This hub couples a customer's servo motor to the sun gear of a reducer, at up to 240 N m and 1,500 rpm. Measured from its motor end, the motor's 48 mm shaft with a 14 mm key enters 50 mm, and the sun's 32 mm shank, 34 mm long, starts at 63 mm. Two ball bearings of 70 mm bore sit from 50 to 90 mm, and a seal for an 80 mm shaft from 32 to 42 mm. The motor end turns inside a bore of 134 mm, and a key can reach in only from the side, through a hole 14 mm from that end and 40 mm off the axis. The gear side is full of grease. 120 a year.

The hub has to grip the motor shaft without play and still let go of it, so its end is slit and an M12 screw closes it, placed where the key reaches. The head is 110 mm across and 28 mm long to hold that screw beside the shaft. A cross slit behind the head frees the jaw from the seal's neck. The key backs up the grip.

I turn it from heat-treated 42CrMo4. The neck is induction hardened and ground for the seal lip, and the 70.012 mm journal is ground for the bearings, with a circlip behind them.

The sun is pressed into a bore from the other end, so hub and gear can have different steels. Between the two bores 11 mm of solid metal keeps grease away from the motor. The keyway's slotting tool runs out into a 6 mm wide groove.

Screw pocket and flat upset the balance at 1,500 rpm, so three 18 mm holes in the rim correct it.

The part in CadQuery (millimetres):

```python
"""Clamp hub."""

import cadquery as cq

EDGE = 1  # lead-in of bores, spigots and shaft ends
CLEAR = {4: 4.5, 6: 6.6, 8: 9, 10: 11, 12: 13.5, 14: 15.5, 16: 17.5, 24: 26}
BAND_X = -83
SUN_FACE = 37
SUN_NECK_L = 17
SUN_SHANK_D = 32
SUN_SHANK_L = 34
SUN_X = BAND_X - SUN_FACE - SUN_NECK_L - SUN_SHANK_L
HUB_JOURNAL = 70
HUB_BEARING_W = 20
HUB_BEARING_X = -184
HUB_FIT = 0.012  # j6: the sun's shank swells this seat, so its bearings have C3 clearance
HUB_NECK_D = 80
SHAFT_CLIP = (67, 2.65, 2.5)
HUB_X, HUB_D, HUB_HEAD, HUB_FLAT, SLIT = -234, 110, 28, 47, 3
MOTOR_SHAFT, MOTOR_KEY_W, MOTOR_KEY_H, MOTOR_BORE_L = 48, 14, 3.8, 52  # IEC 60072 shaft 48 x 110
SAW_D, SAW_END, CROSS_SLIT = 100, 13, 10  # the lengthwise slit's saw, and how far short of the axis its centre and the cross slit stop
CLAMP_SCREW, CLAMP_OFFSET, CLAMP_SEAT, CLAMP_HEAD = 12, 40, 13, 20
BALANCE_D, BALANCE_DEPTH, BALANCE_ANGLE, BALANCE_STEP = 18, 18, 148, 34  # three holes in the rim offset the flat and the screw's room, to grade G6.3
HUB_L = SUN_X + SUN_SHANK_L + 1 - HUB_X

HUB_BEARING_Z, HUB_SEAT = HUB_BEARING_X - HUB_X, HUB_JOURNAL + HUB_FIT
CLIP_Z = HUB_BEARING_Z + 2 * HUB_BEARING_W
HUB_OUTSIDE = [
    (HUB_D / 2 - EDGE, 0),
    (HUB_D / 2, EDGE),
    (HUB_D / 2, HUB_HEAD),
    (HUB_NECK_D / 2, HUB_HEAD),
    (HUB_NECK_D / 2, HUB_BEARING_Z - EDGE),
    (HUB_NECK_D / 2 - EDGE, HUB_BEARING_Z),
    (HUB_SEAT / 2, HUB_BEARING_Z),
    (HUB_SEAT / 2, CLIP_Z),
    (SHAFT_CLIP[0] / 2, CLIP_Z),
    (SHAFT_CLIP[0] / 2, CLIP_Z + SHAFT_CLIP[1]),
    (HUB_SEAT / 2, CLIP_Z + SHAFT_CLIP[1]),
    (HUB_SEAT / 2, HUB_L - EDGE),
    (HUB_SEAT / 2 - EDGE, HUB_L),
]
CHIP_ROOM_W, CHIP_ROOM_D = 6, MOTOR_SHAFT + 10  # the keyway's tool runs out here
HUB_INSIDE = [
    (MOTOR_SHAFT / 2 + EDGE, 0),
    (MOTOR_SHAFT / 2, EDGE),
    (MOTOR_SHAFT / 2, MOTOR_BORE_L - CHIP_ROOM_W),
    (CHIP_ROOM_D / 2, MOTOR_BORE_L - CHIP_ROOM_W),
    (CHIP_ROOM_D / 2, MOTOR_BORE_L),
    (0, MOTOR_BORE_L),
    (0, SUN_X - HUB_X),
    (SUN_SHANK_D / 2, SUN_X - HUB_X),
    (SUN_SHANK_D / 2, HUB_L - 0.5),
    (SUN_SHANK_D / 2 + 0.5, HUB_L),
]
SAW_Z = HUB_HEAD + SLIT - 1 - SAW_D / 2  # the height of the saw's centre

# turned body with both bores
hub = (
    cq.Workplane("XZ")
    .polyline(HUB_OUTSIDE + HUB_INSIDE[::-1])
    .close()
    .revolve(360, (0, 0, 0), (0, 1, 0))
)

# keyway
key_depth = MOTOR_SHAFT / 2 + MOTOR_KEY_H
hub = hub.cut(
    cq.Workplane("XY")
    .center(0, -key_depth / 2)
    .rect(MOTOR_KEY_W, key_depth)
    .extrude(MOTOR_BORE_L - CHIP_ROOM_W)
)

# flat on the head
hub = hub.cut(
    cq.Workplane("XY")
    .center(0, -HUB_FLAT - HUB_D / 2)
    .rect(HUB_D, HUB_D)
    .extrude(HUB_HEAD)
)

# lengthwise slit and cross slit
hub = hub.cut(
    cq.Workplane("XZ")
    .center(SAW_END + HUB_D / 2, SAW_Z)
    .slot2D(HUB_D + SAW_D, SAW_D)
    .extrude(SLIT / 2, both=True)
)
hub = hub.cut(
    cq.Workplane("XY", origin=(CROSS_SLIT + HUB_D / 2, 0, HUB_HEAD))
    .rect(HUB_D, HUB_D)
    .extrude(SLIT)
)

# room for the clamp screw's head
hub = hub.cut(
    cq.Workplane("XZ", origin=(CLAMP_OFFSET + CLAMP_HEAD / 2, CLAMP_SEAT, HUB_HEAD / 2))
    .slot2D(2 * CLAMP_HEAD, CLAMP_HEAD)
    .extrude(-HUB_D / 2)
)

# clamp screw: thread on one side of the slit, clearance on the other
screw_plane = cq.Workplane("XZ", origin=(CLAMP_OFFSET, 0, HUB_HEAD / 2))
hub = hub.cut(screw_plane.circle(CLAMP_SCREW / 2).extrude(HUB_D / 2, both=True))
hub = hub.cut(screw_plane.circle(CLEAR[CLAMP_SCREW] / 2).extrude(-HUB_D / 2))

# balance holes with their drill points
balance_floor = HUB_D / 2 - BALANCE_DEPTH
balance_drill = (
    cq.Workplane("XY")
    .polyline([
        (HUB_D / 2, 0),
        (HUB_D / 2, BALANCE_D / 2),
        (balance_floor, BALANCE_D / 2),
        (balance_floor - 0.3 * BALANCE_D, 0),
    ])
    .close()
    .revolve(360, (0, 0, 0), (1, 0, 0))
    .translate((0, 0, HUB_HEAD / 2))
)
for k in (-1, 0, 1):
    hub = hub.cut(balance_drill.rotate((0, 0, 0), (0, 0, 1), BALANCE_ANGLE + k * BALANCE_STEP))

result = hub
```
